- Shelf on a robot's lift carriage, for the arm's reach gear and two motors.
- Datum: gear axis; z from the shelf's underside.
- Gear, below: case 90 mm across, top at z 2, eight M3 on 84 mm. A 70 mm hub on its output must pass down through the shelf.
- Carriage plate: face at y 63; M5 screws at x ±8 and ±24, 4 mm dowels at x ±39, all at z 7.5.
- Motors: 40 mm square, upright, axes at x -74, y ±31. One bracket bears at z 15, the other at z 0; each has two M4 screws, at x -61 and -87, y 3 and -3, crosswise to the other's.
- Cable chain: end face at x 51.8, y -44.3, two M3 18 mm apart along y, at z 7.5.
- Cable comb: face at x 41.5, y 21.5 to 48, one M3 at y 25.5, z 7.5.
- Circuit board: M3 at x ±24, y -48, z 7.5.
- Load: 18 N m about the gear axis.
- 200 a year.

The two motor brackets bear 15 mm apart, so I mill the shelf from 6061 plate to that thickness. It also leaves 5 mm above and below the M5 threads in the rear edge.

A seat 90.04 mm wide and 2 mm deep centres the gear. Inside it a 72 mm opening goes right through, so the 70 mm hub can come down with the gear.

The gear's 18 N m levers the 96 mm edge off the carriage; the farthest screw, 72 mm out, could hold it alone with 18 / 0.072 = 250 N.

The motors stand 22 mm apart. A 20 mm wide tongue reaches between them, 1 mm clear of each, and carries one bracket above and one below. Its four M4 threads lie 3 mm either side of the middle, so screws from above and below never share a hole.

On the right an ear reaches out to the cable chain. Behind it, a notch lets the lines in the comb pass down beside the shelf.

CAD program (CadQuery, mm):

```python
"""Lower deck: the shelf, with its underside at z 100 here."""

import math
import cadquery as cq

PITCH = {2.5: 0.45, 3: 0.5, 4: 0.7, 5: 0.8, 6: 1.0, 8: 1.25}
FIT = 0.04
BREAK = 0.3  # lead-in on turned edges
PIN_GRIP = 0.02
HOUSE_W = 206
COVER_T = 1.2
INNER_X = HOUSE_W / 2 - COVER_T
STRIP_T = 8
STRIP_X = INNER_X - STRIP_T / 2
AXIS_X, AXIS_Y = 16, -45
PAD_Y = 58
GUIDE_H = 28
DOWEL_OUT = 4
PIN_D = 4
PIN_L = 12
SADDLE_T = 12
SADDLE_BACK = PAD_Y - GUIDE_H - AXIS_Y
SADDLE_FACE = SADDLE_BACK - SADDLE_T
DECK_T, LOWER_DECK_Z, LOWER_DECK_W, DECK_BOLT_XS, REGISTER = 15, 100, 96, (-24, -8, 8, 24), 2
DECK_DOWEL_X = 39
TONGUE_W = 20
TONGUE_END = -95
EAR_X = 32
LOWER_DECK_R = 4
DECK_NOTCH_X = 41.5
DECK_NOTCH_YS = (17.5, 53)
GEAR_D = 90
GEAR_CIRCLE = 84
GEAR_OUT_D = 70
MOTOR_SIDE = 31
MOTOR_SLOTS = [(-13, MOTOR_SIDE - 3), (13, MOTOR_SIDE + 3)]
TOOTH_PITCH = 3
PINION_TEETH = 24
DRIVEN_TEETH = 48
GEAR_BELT = 270
JUNCTION_PITCH = 48
DECK_COMB_Y = 25.5
CHAIN_PITCH = 20
CHAIN_LINKS = 15
CHAIN_STRAIGHT = 7.75
CHAIN_BENT = 7
CLAMP_L = 26
CLAMP_W = 26
CLAMP_PITCH = 18
CHAIN_TURN = 180 / CHAIN_BENT
LEFT = (-1, 0, 0)
FRONT = (0, -1, 0)
BACK = (0, 1, 0)


def drill(face, points, d, depth):
    """Cutter for plain holes, along the normal of the workplane."""
    return face.pushPoints(points).circle(d / 2).extrude(depth)


def tap(face, points, m, depth):
    """A blind thread; the core drill goes three pitches further."""
    return drill(drill(face, points, m, depth), points, m - PITCH[m], depth + 3 * PITCH[m])


def centres(length, small, large):
    """Centre distance of two pulleys in a belt of that pitch length."""
    free = (length - (small + large) * TOOTH_PITCH / 2) / 4
    return free + math.sqrt(free**2 - ((large - small) * TOOTH_PITCH / math.pi) ** 2 / 8)


def chain_bends(lift):
    """The angle of each hinge. The U climbs one link for two pitches of lift."""
    first = CHAIN_STRAIGHT - lift / (2 * CHAIN_PITCH)
    return [CHAIN_TURN * max(0, min(k + 1, first + CHAIN_BENT) - max(k, first)) for k in range(CHAIN_LINKS)]


TURN_MOTOR_AT = (-math.sqrt(centres(GEAR_BELT, PINION_TEETH, DRIVEN_TEETH) ** 2 - MOTOR_SIDE**2), MOTOR_SIDE)
REACH_MOTOR_AT = (TURN_MOTOR_AT[0], -MOTOR_SIDE)
CHAIN_SPAN = sum(CHAIN_PITCH * math.sin(math.radians(sum(chain_bends(0)[:k + 1]))) for k in range(CHAIN_LINKS))
CLAMP_X = STRIP_X - STRIP_T / 2 - CLAMP_L - AXIS_X
CLAMP_Y = -CHAIN_SPAN - AXIS_Y


def make_lower_deck():
    """Its tongue carries one motor bracket above and one below; its ear carries the cable chain's end, and three lines go down through its notch."""
    top, half, tongue = LOWER_DECK_Z + DECK_T, LOWER_DECK_W / 2, TONGUE_W / 2
    middle = LOWER_DECK_Z + DECK_T / 2
    ear_front, (ear_back, notch_back) = CLAMP_Y - CLAMP_W / 2, DECK_NOTCH_YS
    floor = cq.Workplane("XY", origin=(0, 0, LOWER_DECK_Z))

    plate = (
        floor
        .polyline([
            (half, SADDLE_FACE), (-half, SADDLE_FACE), (-half, tongue), (TONGUE_END, tongue),
            (TONGUE_END, -tongue), (-half, -tongue), (-half, -half),
            (EAR_X, -half), (EAR_X - half - ear_front, ear_front), (CLAMP_X, ear_front), (CLAMP_X, ear_back),
            (DECK_NOTCH_X, ear_back), (DECK_NOTCH_X, notch_back), (half, notch_back),
        ])
        .close()
        .extrude(DECK_T)
        .edges("|Z")
        .filter(lambda e: -half - 1 < e.Center().x < half - 1 and e.Center().y < SADDLE_FACE - 1)
        .fillet(LOWER_DECK_R)
    )

    # seat of a strain wave gear underneath
    seat_r, bore_r = (GEAR_D + FIT) / 2, GEAR_OUT_D / 2 + 1
    seat = (
        cq.Workplane("XZ")
        .polyline([
            (0, LOWER_DECK_Z), (seat_r + BREAK, LOWER_DECK_Z), (seat_r, LOWER_DECK_Z + BREAK),
            (seat_r, LOWER_DECK_Z + REGISTER), (bore_r, LOWER_DECK_Z + REGISTER), (bore_r, top), (0, top),
        ])
        .close()
        .revolve(360, (0, 0), (0, 1))
    )
    gear_holes = floor.polarArray(GEAR_CIRCLE / 2, 22.5, 360, 8).circle(3 / 2).extrude(DECK_T)
    plate = plate.cut(seat).cut(gear_holes)

    saddle_face = cq.Workplane(cq.Plane((0, SADDLE_FACE, middle), (1, 0, 0), FRONT))
    plate = plate.cut(tap(saddle_face, [(x, 0) for x in DECK_BOLT_XS], 5, 14.5))
    plate = plate.cut(drill(saddle_face, [(-DECK_DOWEL_X, 0), (DECK_DOWEL_X, 0)], PIN_D - PIN_GRIP, PIN_L - DOWEL_OUT))

    motor_holes = [(TURN_MOTOR_AT[0] - x, MOTOR_SIDE - y) for x, y in MOTOR_SLOTS]
    motor_holes += [(REACH_MOTOR_AT[0] - x, y - MOTOR_SIDE) for x, y in MOTOR_SLOTS]
    plate = plate.cut(drill(floor, motor_holes, 4, DECK_T))

    front_face = cq.Workplane(cq.Plane((0, -half, middle), (1, 0, 0), BACK))
    plate = plate.cut(tap(front_face, [(-JUNCTION_PITCH / 2, 0), (JUNCTION_PITCH / 2, 0)], 3, 7))

    ear_face = cq.Workplane(cq.Plane((CLAMP_X, 0, middle), (0, 1, 0), LEFT))
    plate = plate.cut(tap(ear_face, [(CLAMP_Y + s * CLAMP_PITCH / 2, 0) for s in (-1, 1)], 3, 8))
    notch_face = cq.Workplane(cq.Plane((DECK_NOTCH_X, 0, middle), (0, 1, 0), LEFT))
    return plate.cut(tap(notch_face, [(DECK_COMB_Y, 0)], 3, 8))


result = make_lower_deck()
```
